On a small walking robot, thin actuator strands turn round plastic wheels that stand on a circuit board, and this part is the fixed axle of such a wheel. The wheels have a 2.5 mm bore and stand 3.4 mm high from the board's top, as one wheel or as two stacked ones that turn opposite ways; an M1.6 screw with a 3.2 mm head comes down through the axle into a 1.7 mm board hole and a nut below, and however hard it is tightened the wheels must spin freely. Each strand loads its wheel with up to 5 N sideways and may warm it towards 100 °C, nobody will oil it, and sixteen are needed a year.

If the screw clamped the wheel, the wheel would stick, so the screw has to clamp the axle instead. The bush is therefore 3.55 mm tall, 0.15 mm more than the wheels, and the screw head lands on metal. The 3.2 mm head is wider than the 2.5 mm bore and keeps the wheels on.

It is turned from 6061 aluminium and coated with 0.015 mm of PTFE, which replaces oil. The metal is 2.43 mm across, so with its coat it measures 2.46 and leaves 0.04 mm of play. The 1.7 mm bore passes the screw and leaves a wall of 0.365 mm.

The load is light: 5 N on one stacked wheel 1.7 mm high gives 5 / (2.46 × 1.7) = 1.2 MPa. A short taper at the top leads the wheels on.

CAD program (CadQuery, mm):

```python
"""Pulley bush."""

import cadquery as cq

FLOAT = 0.15
PLAY = 0.04  # running clearance, taken off the shaft
AXLE_D = 2.5
SCREW_HOLE = 1.7
LEAD_IN = 0.15
POST_COAT = 0.015  # thickness of the PTFE, which the metal leaves room for
PULLEY_H = 3.4
BUSH_H = PULLEY_H + FLOAT


def bush_profile(height):
    """Axle bush that its screw clamps endwise, so that what turns on it stays free"""
    bore, r = SCREW_HOLE / 2, (AXLE_D - PLAY) / 2 - POST_COAT
    return [(bore, 0), (r, 0), (r, height - LEAD_IN), (r - LEAD_IN / 2, height), (bore, height)]


profile = bush_profile(BUSH_H)

result = (
    cq.Workplane("XZ")
    .polyline(profile)
    .close()
    .revolve(360, (0, 0, 0), (0, 1, 0))
)
```
